- A finger-operated slider that locks a mains plug into its inlet. It must stay put both open and locked.
- Datum: inlet's middle, on the outer face of the 1 mm sheet that holds it; x toward the slider, y outward, z vertical (mm).
- Sheet: a slot 5.3 high runs from the inlet's 27.5 x 20 cut-out to x=25. Two slots, 2.5 x 7, at x=34 and 38. The slider goes in through the cut-out before the inlet does.
- Inlet: side at x=13.65, recess side at x=12.1; the wall between them has an opening 6.6 high, from y=−3.45 to −1.
- Plug: notch 2.5 deep, 3 long, 7 high, centred at y=−2.2.
- Outer panel: face at y=1, opening x=18.85 to 25.15, 9.2 high.
- Travel 4 toward the inlet. The plug may be tugged with 50 N.
- Mains is close by.
- 50,000 a year.

Mains beside it calls for an insulating, flame-retardant plastic, and the latch needs some spring: PC-ABS V0, moulded. The tool parts through the middle height, so nothing is undercut.

A plate behind the sheet and a knob outside it, both 8.6 high, are joined by a 5 mm neck in the slot, with 0.15 play. They cannot come out through the slot once the inlet is in. The neck's end stops at x=25 when open; a shoulder meets the inlet after 4 mm.

The bolt, 2 x 6, then reaches 2.2 into the recess. A 50 N tug bends it with 50 x 1.1 / 4 = 14 MPa.

On the other side an arm, 2 thick and 13 long, carries a 45° tooth that stands 0.95 into either slot. Even if the arm does all the bending, its strain is 1.5 x 2 x 0.95 / 13² = 1.7%, which this plastic bears. The knob stands 3 mm outside the panel for a fingertip.

The part in OpenSCAD (millimetres):

```openscad
// Cord lock. It slides toward -x to lock; x = 0 is the inlet's middle, and y = 0 the outer face of the sheet that holds it.

$fn = 96;

T = 1;
KNOB_X = 25;  // the lock's knob when open: its outer face from the inlet's middle
KNOB = [2, 8.6];  // thickness and height
KNOB_OUT = 3;
LOCK_TRAVEL = 4;
PLAY = 0.15;
BOLT = [2, 6];
NECK = 5;
// a sprung tooth clicks into a slot at each end of the travel, deeper than the lock can rock in its play
DETENT_X = 38;
DETENT_H = 0.95;
DETENT_SLOT = [2.5, 7];
INLET_CUT = [27.5, 20];
INLET_BODY = [INLET_CUT[0] - 0.2, INLET_CUT[1] - 0.2];
TAPER = 0.5;

face = -T - PLAY;
tip = INLET_BODY[0] / 2 + 2 * PLAY;
shoulder = INLET_BODY[0] / 2 + LOCK_TRAVEL;
back = face - BOLT[0];
tooth = PLAY + DETENT_H;
tooth_base = (DETENT_SLOT[0] + 0.2) / 2;
tooth_top = tooth_base - tooth;

// A box between two x, two y and two z.
module block(xs, ys, zs) {
    translate([xs[0], ys[0], zs[0]])
        cube([xs[1] - xs[0], ys[1] - ys[0], zs[1] - zs[0]]);
}

// A centred block that narrows from its middle toward both ends in z.
module tapered_block(size, height) {
    inset = height / 2 * tan(TAPER);
    hull()
        for (side = [0, 1])
            mirror([0, 0, side])
                linear_extrude(height / 2, scale = [1 - 2 * inset / size[0], 1 - 2 * inset / size[1]])
                    square(size, center = true);
}

// bolt, and spring arm with its tooth
module bolt() {
    linear_extrude(BOLT[1], center = true)
        polygon([
            [tip + 0.5, face],
            [tip, face - 0.5],
            [tip, back + 0.5],
            [tip + 0.5, back],
            [DETENT_X + 1.5, back],
            [DETENT_X + 1.5, face],
            [DETENT_X + tooth_base, face],
            [DETENT_X + tooth_top, face + tooth],
            [DETENT_X - tooth_top, face + tooth],
            [DETENT_X - tooth_base, face],
        ]);
}

// plate and knob, between which the sheet runs
module plate() {
    translate([(shoulder + KNOB_X) / 2, (back + face) / 2, 0])
        tapered_block([KNOB_X - shoulder, BOLT[0]], KNOB[1]);
}

module knob() {
    translate([KNOB_X - KNOB[0] / 2, (PLAY + T + KNOB_OUT) / 2, 0])
        tapered_block([KNOB[0], T + KNOB_OUT - PLAY], KNOB[1]);
}

union() {
    bolt();
    plate();
    knob();
    block([shoulder, KNOB_X], [back, -PLAY], [-NECK / 2, NECK / 2]);  // the neck runs in the sheet's slot
    block([KNOB_X - KNOB[0], KNOB_X], [back, T], [-NECK / 2, NECK / 2]);
}
```
